Between the front of a tensioner's swinging arm and a fixed steel plate there is a gap of 1.5 mm, closed by a 50 N spring; the piece wanted here fills it, turns with the arm and rubs on the plate. Take the pivot axis as the datum, with x toward the pulley's axis, 4.5 mm away. A 21.95 mm shaft passes through at the pivot. The plate covers a 17 mm radius round the pivot. The arm's face has five blind holes in an arc, the outer two at x = 10.5 and y = ±12.2 mm, all 5 mm at the mouth, narrowing by 1.5 degrees a side, and far deeper than needed. A rubber seal turns round the pulley's axis from a radius of 21.4 mm outward. The arm flutters all the time, so the drive must have no play. 120 C, some oil mist, 300,000 a year.

Nylon with glass, PA6-GF30, runs dry on steel and can be moulded with its drive in one piece, parted at the friction face.

Two hollow pegs, 3 mm long, press into the arm's outer two holes. They are 5.08 mm at the root, 0.08 mm over the holes, and taper by the same 1.5 degrees, so they grip along their whole length without play. The 3 mm bore lets them give as they go in.

The disc is 1.5 mm thick and 40 mm across. It is round about the pulley's axis, not the pivot, and so keeps 1.4 mm from the seal all the way round. On its narrow side it still reaches 15.5 mm from the pivot, which leaves a 4.2 mm wide track outside the 22.6 mm bore. At a friction of 0.25 and about 14 mm mean radius it gives some 0.17 N m. A small notch is cut in its edge.

The part in CadQuery (millimetres):

```python
"""Damping disc. Its +z face rubs on the fixed plate; round about the pulley's axis, which lies on +x."""

from math import cos, radians, sin, tan
import cadquery as cq

SHOULDER_Z = 42
WORKING_OFFSET = 4.5
RING_Z = (24, 40.5)
RING_BORE = 36
DAMPER_BORE = 22.6
GRIP = 0.08
DISC_D, DISC_T = 40, SHOULDER_Z - RING_Z[1]
DISC_NOTCH, DISC_NOTCH_ANGLE = (1.3, 4), 40
PEG_H, PEG_BORE = 3, 3
BUSH_OD = 23
DRAFT = 1.5
CORES = 5
CORE_D = 5
CORE_STEP = 28


def polar(r, angle):
    return r * cos(radians(angle)), r * sin(radians(angle))


def slope(height, angle):
    return height * tan(radians(angle))


CORE_PLACES = [cq.Vector(WORKING_OFFSET / 2, 0) + cq.Vector(*polar((BUSH_OD + RING_BORE) / 4, CORE_STEP * (n - CORES // 2))) for n in range(CORES)]  # the arm's holes, on the +x side; the pegs take the outer two

disc = (
    cq.Workplane("XY")
    .moveTo(WORKING_OFFSET, 0).circle(DISC_D / 2)
    .moveTo(0, 0).circle(DAMPER_BORE / 2)
    .extrude(DISC_T)
    .center(WORKING_OFFSET, 0)
    .polarArray(DISC_D / 2, DISC_NOTCH_ANGLE, 360, 1)
    .rect(2 * DISC_NOTCH[0], DISC_NOTCH[1])
    .cutThruAll()
)

peg, draft = (CORE_D + GRIP) / 2, slope(PEG_H, DRAFT)
hollow_peg = (
    cq.Workplane("XZ")
    .polyline([
        (PEG_BORE / 2, -PEG_H),
        (peg - draft, -PEG_H),
        (peg, 0),
        (PEG_BORE / 2 - draft, 0),
    ])
    .close()
    .revolve(360, (0, 0, 0), (0, 1, 0))
)
for place in (CORE_PLACES[0], CORE_PLACES[-1]):
    disc = disc.union(hollow_peg.translate(place))

result = disc
```
